One half of a wheel with eight free rollers. Two identical halves, one turned over, meet at a joint plane (zero, in mm) and hold the rollers between them. 216 a year.

- Rollers: middles on radius 147.5 in the joint plane, every 45 degrees. Seen from this half's outer side, each axle leans 45 degrees clockwise as it comes toward you.
- Each roller is 80 across. With its bearings it needs 192.5 between flat, square faces at least 36 across. The axle ends have a 12 mm fitted socket with an M10 thread behind.
- Hub: spigot 99.9, six M16 screws on a 140 circle, seat 14 from the joint plane, flange 168.
- The wheel runs on radius 187.5; treads sink 3. The frame stands 118 from the joint plane.

One axle end can take 18 kN across and 8 kN along. The wheel must hold together off the hub.

Eight skewed supports on a dished body suit a casting. Ductile iron stands the knocks, and 216 a year pay for a pattern. After sand casting the half is turned, milled and painted.

The body is a bowl with a 14 mm floor, a 100 mm bore and an outer flange of 181 mm radius, which clears the floor by 3.5 mm when the tread has sunk. It is 102 mm deep, so 16 mm remain to the frame.

Eight lugs hang behind the flange, square to the axles. Each has a 36 mm pad raised 1.5 mm, so the pad is milled and not the lug's whole inner face. A 12 mm reamed bore takes a shoulder screw through 14 mm of lug: 18 kN / (12 x 14) = 107 MPa. Over each lug a notch and a 20 mm pocket give the screw head a flat seat.

Besides the six hub holes, the floor has two counterbored holes and two threads for M8 screws, and two holes for 8 mm dowels. Screws and dowels keep the halves together off the hub.

The model, in CadQuery:

```python
"""Rim mirrored."""

import math
import cadquery as cq

ROLLERS = 8
ROLLER_ANGLE = 45
ROLLER_PITCH_R = 147.5
ROLLER_HALF = 90
THRUST_T = 6
END_PLAY = 0.25
FIT_D = 12
PAD, PAD_D, PAD_H = ROLLER_HALF + THRUST_T + END_PLAY, 36, 1.5
POCKET_D = 20
POCKET_FLOOR = PAD + 14
RIM_R, RIM_HALF, RIM_BACK, RIM_EDGE, RIM_FLOOR = 181, 102, 86, 94, 14
DISH_R, BOWL_R, FLOOR_R, FLOOR_STEP = 130, 140, 85, 12
RIM_LAND_R, LUG_BACK, NOTCH_FLOOR, NOTCH_WALL = 104, 24, POCKET_FLOOR + 5, 11
PILOT_D, WHEEL_PCD, WHEEL_SCREWS = 100, 140, 6
RIM_SCREW_AT, RIM_DOWEL_AT, RIM_SCREW_SINK = 30, 90, 7.5
HEAD = {3: 5.5, 4: 7, 5: 8.5, 6: 10, 8: 13, 10: 16, 12: 18, 16: 24}
CLEAR = {3: 3.4, 4: 4.5, 5: 5.5, 6: 6.6, 8: 9, 10: 11, 12: 13.5, 16: 17.5, 20: 22}


def on_circle(d, *angles):
    return [(d / 2 * math.cos(math.radians(a)), d / 2 * math.sin(math.radians(a))) for a in angles]


def turned(points):
    """A round piece from its closed half section (r, z)."""
    return cq.Workplane("XZ").polyline(points).close().revolve(360, (0, 0, 0), (0, 1, 0))


def roller_seat(k):
    """The middle of roller k, with z along its axle."""
    return cq.Location((0, 0, 0), (0, 0, 1), (k + 0.5) * 360 / ROLLERS) * cq.Location(
        (ROLLER_PITCH_R, 0, 0), (1, 0, 0), -ROLLER_ANGLE
    )


SEATS = [roller_seat(k) for k in range(ROLLERS)]
BOWL = [(DISH_R, RIM_HALF), (FLOOR_R, RIM_FLOOR + FLOOR_STEP), (FLOOR_R, RIM_FLOOR), (PILOT_D / 2 + 1, RIM_FLOOR), (PILOT_D / 2, RIM_FLOOR - 1), (PILOT_D / 2, 1), (PILOT_D / 2 + 1, 0)]
RIM_FACE = [(DISH_R + 8, RIM_HALF), (RIM_R - 1, RIM_EDGE + 1), (RIM_R + 1, RIM_EDGE - 1)]
RIM_WALL = [(141, RIM_BACK), (130.5, 76), (121, 60), (111.5, 40), (RIM_LAND_R + 2, 19)]  # passes the rollers by 3
RIM_BOSS = [(RIM_LAND_R, RIM_FLOOR), (RIM_LAND_R, 1), (RIM_LAND_R - 1, 0)]
WHEEL_HOLES = on_circle(WHEEL_PCD, *range(0, 360, 360 // WHEEL_SCREWS))


def bowl(section):
    """The room in a rim: an arc runs from the mouth down to the step round the floor."""
    mouth, step, *floor = section
    return (
        cq.Workplane("XZ")
        .moveTo(*mouth)
        .radiusArc(step, BOWL_R)
        .polyline([*floor, (0, floor[-1][1]), (0, mouth[1])], includeCurrent=True)
        .close()
        .revolve(360, (0, 0, 0), (0, 1, 0))
    )


def rim_body(face, boss, edge):
    """A tooth for each roller hangs from the flange, square to the axle and with a pad for its bearing; edge is the line that the outside follows."""
    cheek, root = PAD + PAD_H, (RIM_BACK + 1) / math.sin(math.radians(ROLLER_ANGLE))
    rim = turned([(0, face[0][1]), *face, (RIM_R + 10, RIM_BACK + 2), (RIM_R + 10, RIM_BACK), *RIM_WALL, *boss, (0, boss[-1][1])])
    tooth = (
        cq.Workplane("YZ", origin=(-90, 0, 0))
        .polyline([(LUG_BACK, cheek), (cheek - root, cheek), (LUG_BACK, root + LUG_BACK)])
        .close()
        .extrude(125)
        .union(cq.Workplane(obj=cq.Solid.makeCone(PAD_D / 2, PAD_D / 2 + PAD_H * 4 / 3, PAD_H, cq.Vector(0, 0, PAD), cq.Vector(0, 0, 1))))
    )
    for seat in SEATS:
        rim = rim.union(cq.Workplane(obj=tooth.val().moved(seat)))
    return rim.cut(turned([*edge, (RIM_R + 50, edge[-1][1]), (RIM_R + 50, edge[0][1])]))


def make_rim():
    floor = cq.Workplane("XY", origin=(0, 0, RIM_FLOOR))
    rim = (
        rim_body(RIM_FACE, RIM_BOSS, [(RIM_R, 40), (RIM_R, RIM_HALF)])
        .cut(bowl(BOWL))
        .copyWorkplane(floor)
        .pushPoints(WHEEL_HOLES)
        .hole(CLEAR[16], RIM_FLOOR)
        .copyWorkplane(floor)
        .pushPoints(on_circle(WHEEL_PCD, RIM_SCREW_AT, RIM_SCREW_AT + 180))
        .cboreHole(CLEAR[8], HEAD[8] + 2, RIM_SCREW_SINK, RIM_FLOOR)
        .copyWorkplane(floor)
        .pushPoints(on_circle(WHEEL_PCD, -RIM_SCREW_AT, 180 - RIM_SCREW_AT, RIM_DOWEL_AT, -RIM_DOWEL_AT))
        .hole(8, RIM_FLOOR)
    )
    # Over each lug a notch cuts the flange into a saw tooth; in its floor lie the pocket and the reamed bore of the axle's screw
    notch = (
        cq.Workplane("XY", origin=(-NOTCH_WALL, 0, NOTCH_FLOOR))
        .box(50, 70, 50, centered=(False, True, False))
        .union(cq.Workplane("XY", origin=(0, 0, POCKET_FLOOR)).circle(POCKET_D / 2).extrude(NOTCH_FLOOR - POCKET_FLOOR))
        .union(cq.Workplane("XY", origin=(0, 0, PAD)).circle(FIT_D / 2).extrude(POCKET_FLOOR - PAD))
    )
    for seat in SEATS:
        rim = rim.cut(cq.Workplane(obj=notch.val().moved(seat)))
    return rim


result = make_rim().mirror("XZ")
```
